A wire terminal sits on the outside of a 132 mm diameter taped coil, and something must insulate its foot from the winding, which works at 110 V DC.

Datum: the middle of the terminal's 2 mm thick upright, with x running along the coil's axis. The foot is flat, 9 mm wide, and reaches from x = −1 to x = 24. It stands 1.5 mm above the coil's surface, and a 2 mm wide slot on its centre line forks it from x = 8 to its open end at x = 24. A stranded lead about 1.5 mm thick leaves the winding near x = 21 on the centre line and leans back to a solder joint in the foot at x = 8. It must pass through without being pinched. A taut tape, 20 mm wide, later binds the foot down between x = 3.5 and x = 23.5, and everything is varnished.

Each contactor has two terminals, so 2,000 a year are needed.

The pad is a flat plate of phenolic laminate, 1.5 mm thick to fill the given height. Laminate insulates, stays stiff under the taut tape and takes varnish. It is cut from sheet with no tool of its own.

At 30 × 16 mm it reaches 2.5 mm past each end of the foot and 3.5 mm past each side, which lengthens the surface path round its edge to the coil. The corners have a 2 mm radius, so they don't cut the coil's own tape if the pad tips while it is bound down. The binding tape stays at least 3 mm inside the pad's ends.

A slot 2 mm wide runs from x = 12 to x = 24. It lets the lead rise at x = 21 and lean back towards its joint, while the laminate on both sides carries the tape's pressure. Beyond the slot 2.5 mm of material closes the end, so the pad stays in one piece. The slot lies under the foot's fork, so there the surface path to the coil is only the pad's 1.5 mm, and the coil's tape and the varnish must insulate as well.

The model, in OpenSCAD:

```openscad
// Tag pad.

$fn = 96;

TAG_FOOT = 24;
TAG_PAD = [30, 16, 1.5];
TAG_PAD_R = 2;
// the lead rises through a slot in the pad into a fork in the foot, so the tape can't crush it
COIL_LEAD_SLOT = 2;
PAD_SLOT_X = [12, 24];
STRAP_T = 2;

eps = 0.01;

module rounded_rectangle(size, r) {
    offset(r = r)
        square([size[0] - 2 * r, size[1] - 2 * r], center = true);
}

// slot along x, from end to end
module slot(x, width) {
    hull()
        for (cx = [x[0] + width / 2, x[1] - width / 2])
            translate([cx, 0])
                circle(d = width);
}

module pad() {
    difference() {
        translate([(TAG_FOOT - STRAP_T / 2) / 2, 0, -TAG_PAD[2]])
            linear_extrude(height = TAG_PAD[2])
                rounded_rectangle(TAG_PAD, TAG_PAD_R);
        translate([0, 0, -TAG_PAD[2] - eps])
            linear_extrude(height = TAG_PAD[2] + 2 * eps)
                slot(PAD_SLOT_X, COIL_LEAD_SLOT);
    }
}

pad();
```
